On top of a cleaning robot, one cover holds the screen and the stop button and forms the front hoop of the handle. Datum: the floor under the drive axle; x right, y forward, z up.

- The tank's roof is at z = 1,000. Behind it a neck closes the console from below; the neck's top, also at z = 1,000, is 146 mm wide and ends at y = -268 with 18 mm corners.
- Screen: 143 mm wide, 229 mm long, rim 2 mm thick, taped from above; centre at y = -16. The body behind the rim is 133 × 215 mm and up to 19 mm deep.
- Stop button: 22.3 mm hole at y = -212, for a 3 mm wall; head 40 mm across, top 20 mm above its seat. It must be easy to strike but not to catch.
- A steel bracket has upright flanges with outer faces at x = ±76.25 and M4 threads at y = -85 and 60, z = 1,017.
- The cast handlebar has mounts at z = 969; 4.2 mm tapping screws come up through them at (±194, -161).
- A beacon is clamped to the handlebar; its lead enters the console's left side under the arm, at x = -80, y = -186.
- The handlebar takes the pushing loads; people also hold the hoop.
- Cleaning sprays. 1,500 a year.

Cover and hoop in one moulding avoid a joint where hands pull and spray creeps in. PC-ABS is tough enough for a hoop. Injection moulding gives its bosses and ribs, and at 1,500 a year one tool is better than two.

The wall is 3 mm with 1.5° of draft. One arch forms the top, with its crest at z = 1,050. The screen's seat is sunk to z = 1,043, so the glass is about flush with the arch at its long edges. The window under it is 135 × 217 mm, which leaves a ledge for the tape.

The stop button sits in a dish, its seat at z = 1,035. Its head so stands only 5 mm above the crest: a palm strikes it, a sleeve slides past. Without an outlet, spray would stand in the dish 13 mm deep round the button. So a gutter 10 mm wide runs from its floor through its rear rim, falling 2.6 mm to the cover's rear face, with the 3 mm wall kept beneath it and up both its sides, since the cover is hollow there. It slants to the right and comes out 39 mm from the middle: straight behind the button, the water would run onto the handlebar's lug, which enters the neck there through an open notch.

The hoop's arms are open below, with thin ribs across them. They end in feet on the handlebar's mounts, where bosses with tapered holes take the tapping screws. Four 4.5 mm side holes meet the bracket's threads.

The part in FreeCAD (millimetres):

```python
"""Console. Console and front handle hoop are one moulding; the hoop's feet are screwed to the handlebar's mounts."""

import FreeCAD as App
import Part
from FreeCAD import Vector
from math import cos, radians, sin, tan

WALL = 3
DRAFT = 1.5
BAND_R = 301
HOUSING_TOP = 871
TOP_Z = 1000
CONSOLE_Y0, CONSOLE_Y1, CONSOLE_CORNER_R, CONSOLE_EDGE_R = -268, 112, 18, 10
CONSOLE_HALF, CONSOLE_WIDE, CONSOLE_Z0, CONSOLE_Z1 = 73, 80, TOP_Z + 0.5, 1043  # the last is the screen's seat
STOP_Y = -212
STOP_WELL = 8
GUTTER_W, GUTTER_R, GUTTER_ANGLE, GUTTER_FALL, GUTTER_START = 10, 2, 35, 3, 18  # it leaves the dish's floor so far from the button's middle, clear of the nut below
SCREEN_W, SCREEN_L, SCREEN_Y = 143, 229, -16  # 10.1 inch panel
CROWN_Z, CROWN_ARCS = 1050, ((520, 14), (130, 66))
HOOP_FRONT_Y, HOOP_ROOT_Y, HOOP_SWEEP, HOOP_BLEND_R = -143, -208, 14, 32
HOOP_ROOT_X, HOOP_ROOT_Z, HOOP_KNEE, HOOP_FOOT_X = CONSOLE_WIDE + 2, 1017, (164, 998), 189  # the arms' underside
HOOP_RIB_XS = (CONSOLE_WIDE, 120, 158)
HOOP_SCREW = (194, -161)
MOUNT_Z0 = 941
MOUNT_Z1 = 969
BEACON_LEAD_Y = -186
INSIDE_R = 1.5
SIDES = (-1, 1)


def outline(corners, grow=0, z=0):
    """A level wire through corners (x, y) or (x, y, radius), grown by an amount."""
    if sum(a[0] * b[1] - a[1] * b[0] for a, b in zip(corners, [*corners[1:], corners[0]])) < 0:
        corners = corners[::-1]
    points = [Vector(c[0], c[1], z) for c in corners]
    bends = []
    for i, corner in enumerate(corners):
        before = (points[i] - points[i - 1]).normalize()
        after = (points[(i + 1) % len(points)] - points[i]).normalize()
        along = before + after
        point = points[i] + Vector(along.y, -along.x, 0) * (grow / (1 + before.dot(after)))
        if len(corner) > 2:
            radius = corner[2] + (grow if before.cross(after).z > 0 else -grow)
            half = before.getAngle(after) / 2
            inward = (after - before).normalize()
            reach = radius * tan(half)
            bends.append([point - before * reach, point + inward * (radius / cos(half) - radius), point + after * reach])
        else:
            bends.append([point])
    edges = []
    for last, bend in zip([bends[-1], *bends[:-1]], bends):
        edges.append(Part.LineSegment(last[-1], bend[0]).toShape())
        if len(bend) > 1:
            edges.append(Part.Arc(*bend).toShape())
    return Part.Wire(edges)


def symmetric(half):
    """All corners of an outline from those of its right half."""
    return [*half, *[(-c[0], *c[1:]) for c in half[::-1]]]


def rectangle(width, length, radius, y):
    """The corners of a rounded rectangle with its middle at (0, y)."""
    return symmetric([(width / 2, y - length / 2, radius), (width / 2, y + length / 2, radius)])


def upright(corners):
    """A face in the XZ plane from corners (x, z) or (x, z, radius)."""
    return Part.Face(outline(corners)).rotated(Vector(0, 0, 0), Vector(1, 0, 0), 90)


def drafted(corners, z, height, draft, grow=0):
    """A prism standing on an outline at z, its sides leaning in by the draft."""
    top = grow - height * tan(radians(draft))
    return Part.makeLoft([outline(corners, grow, z), outline(corners, top, z + height)], True, True)


def border(faces):
    """The edges round a patch of faces."""
    edges = [edge for face in faces for edge in face.Edges]
    return [edge for edge in edges if sum(edge.isSame(other) for other in edges) == 1]


def new_edges(shape, *parts):
    """The edges of a shape that lie on no edge of the parts it was made from."""
    old = Part.makeCompound([edge for part in parts for edge in part.Edges])
    found = []
    for edge in shape.Edges:
        middle = edge.valueAt((edge.FirstParameter + edge.LastParameter) / 2)
        if old.distToShape(Part.Vertex(middle))[0] > 0.01:
            found.append(edge)
    return found


def pairs(*points):
    return [(s * x, y) for x, y in points for s in SIDES]


HOOP_SCREWS = pairs(HOOP_SCREW)
CONSOLE_SCREW_YS, CONSOLE_SCREW_Z = (-85, 60), TOP_Z + 17


def crown_form(inset):
    """All that lies below the crown."""
    (crown_r, crown), (shoulder_r, shoulder) = CROWN_ARCS
    start = 90 - crown
    x = (crown_r - shoulder_r) * cos(radians(start))
    z = CROWN_Z - crown_r + (crown_r - shoulder_r) * sin(radians(start))
    radius = shoulder_r - inset
    right = [Vector(x + radius * cos(radians(a)), -BAND_R, z + radius * sin(radians(a)))
             for a in (start - shoulder, start - shoulder / 2, start)]
    left = [Vector(-p.x, p.y, p.z) for p in right[::-1]]
    wire = Part.Wire([
        Part.Arc(*right).toShape(),
        Part.Arc(right[-1], Vector(0, -BAND_R, CROWN_Z - inset), left[0]).toShape(),
        Part.Arc(*left).toShape(),
        Part.LineSegment(left[-1], right[0]).toShape(),
    ])
    return Part.Face(wire).extrude(Vector(0, 2 * BAND_R, 0))


def console_form(inset=0):
    """The console, crowned, with the hoop's arms flowing out of its top; it runs on below its rim."""
    foot, reach = MOUNT_Z0, 240
    half = [(CONSOLE_HALF, CONSOLE_Y0, CONSOLE_CORNER_R), (CONSOLE_HALF, HOOP_ROOT_Y, HOOP_BLEND_R), (reach, HOOP_ROOT_Y + (reach - CONSOLE_HALF) * tan(radians(HOOP_SWEEP)), 8),
            (reach, HOOP_FRONT_Y, 8), (CONSOLE_WIDE, HOOP_FRONT_Y, HOOP_BLEND_R), (CONSOLE_WIDE, CONSOLE_Y1, CONSOLE_CORNER_R)]
    form = drafted(symmetric(half), foot, CROWN_Z + 5 - foot, DRAFT, (CONSOLE_Z0 - foot) * tan(radians(DRAFT)) - inset)
    form = form.common(crown_form(inset))
    rim_edges = border([f for f in form.Faces if isinstance(f.Surface, Part.Cylinder)])
    form = form.makeFillet(CONSOLE_EDGE_R - inset, [e for e in rim_edges if e.CenterOfMass.z > foot + 1])

    floor, rim = CONSOLE_Z1 - STOP_WELL - inset, 24 + 0.41 * inset
    # dish round the stop button
    dish = turned([(0, floor), (rim, floor, 3 + inset), (rim + 20, floor + 20), (0, floor + 20)]).translated(Vector(0, STOP_Y, 0))
    dished = form.cut(dish)
    form = dished.makeFillet(2 * WALL - inset, new_edges(dished, form, dish))

    # the screen lies sunk in the crown
    seat_z = CONSOLE_Z1 - inset
    seat = drafted(rectangle(SCREEN_W + 3 + 4 * inset, SCREEN_L + 3 + 2 * inset, 6.5 + inset, SCREEN_Y), seat_z, 15, -10)
    seat = seat.makeFillet(INSIDE_R + inset, [e for e in seat.Edges if e.CenterOfMass.z < seat_z + 0.01])
    seated = form.cut(seat)
    if inset:
        seated = seated.makeFillet(INSIDE_R, new_edges(seated, form, seat))
    return seated


def under_console():
    """All that lies below the rim of console and hoop."""
    half = [(HOOP_ROOT_X, CONSOLE_Z0), (HOOP_ROOT_X + 2, HOOP_ROOT_Z, 5), (*HOOP_KNEE, 70), (HOOP_FOOT_X, MOUNT_Z1), (BAND_R, MOUNT_Z1), (BAND_R, HOUSING_TOP)]
    return upright(symmetric(half)).translated(Vector(0, -400, 0)).extrude(Vector(0, 800, 0))


def stop_gutter(grow=0):
    """Drains the stop button's dish through the rear face, to the right of the handlebar's lug. Grown by the wall, it is the gutter's outside."""
    half, high = GUTTER_W / 2 + grow, 20
    profile = upright(symmetric([(half, -grow, GUTTER_R + grow), (half + (high + grow) * tan(radians(DRAFT)), high)]))
    gutter = profile.extrude(Vector(0, -80, 0))
    start = CONSOLE_Z1 - STOP_WELL + GUTTER_START * tan(radians(GUTTER_FALL))
    turn = App.Rotation(Vector(0, 0, 1), GUTTER_ANGLE) * App.Rotation(Vector(1, 0, 0), GUTTER_FALL)
    return gutter.transformed(App.Placement(Vector(0, STOP_Y, start), turn).toMatrix())


def console_moulding():
    room = console_form(WALL)
    # ribs across the arms; the first shuts the console's side
    rib = upright(symmetric([(0.2, MOUNT_Z0 - 1), (1.25, CROWN_Z)])).extrude(Vector(0, -BAND_R, 0))
    for x, y in pairs(*[(x, 0) for x in HOOP_RIB_XS]):
        room = room.cut(rib.translated(Vector(x, y, 0)))
    flanks = [f for f in room.Faces if isinstance(f.Surface, Part.Plane) and abs(f.normalAt(0, 0).x) > cos(radians(1))]
    room = room.makeFillet(0.8, [e for f in flanks for e in f.Edges if MOUNT_Z0 + 1 < e.CenterOfMass.z < CROWN_Z])
    for x, y in HOOP_SCREWS:  # bosses
        room = room.cut(Part.makeCone(4.3, 4.8, 50, Vector(x, y, MOUNT_Z1 - 1)))
    room = room.cut(stop_gutter(WALL))  # keeps the wall round the gutter

    console = console_form().cut(room)
    console = console.cut(under_console())
    console = console.cut(stop_gutter())
    for x, y in HOOP_SCREWS:
        console = console.cut(Part.makeCone(1.75, 1.55, 18, Vector(x, y, MOUNT_Z1)))
    # screen window and stop button hole
    depth = STOP_WELL + 2 * WALL
    window = Part.Face(outline(rectangle(SCREEN_W - 8, SCREEN_L - 12, 3, SCREEN_Y), 0, CONSOLE_Z1)).extrude(Vector(0, 0, -depth))
    console = console.cut(window)
    console = console.cut(Part.makeCylinder(22.3 / 2, depth, Vector(0, STOP_Y, CONSOLE_Z1 - depth)))  # IEC 60947-5-1, 22 mm
    # notch for the beacon's lead
    notch = Part.Face(outline([(BEACON_LEAD_Y - 8, TOP_Z), (BEACON_LEAD_Y + 8, TOP_Z), (BEACON_LEAD_Y + 7, TOP_Z + 14, 4), (BEACON_LEAD_Y - 7, TOP_Z + 14, 4)]))
    place = App.Placement(Vector(-HOOP_RIB_XS[0] - 2, 0, 0), App.Rotation(Vector(1, 1, 1), 120))
    return console.cut(notch.transformed(place.toMatrix()).extrude(Vector(4, 0, 0)))


def turned(profile):
    """A piece of revolution from its half section (radius, z)."""
    return upright(profile).revolve(Vector(0, 0, 0), Vector(0, 0, 1), 360)


console = console_moulding()
for s in SIDES:
    for y in CONSOLE_SCREW_YS:
        start = Vector(s * (CONSOLE_WIDE - 0.33 - 1.5 * WALL), y, CONSOLE_SCREW_Z)
        console = console.cut(Part.makeCylinder(2.25, 3 * WALL, start, Vector(s, 0, 0)))

result = console
Part.show(result)
```
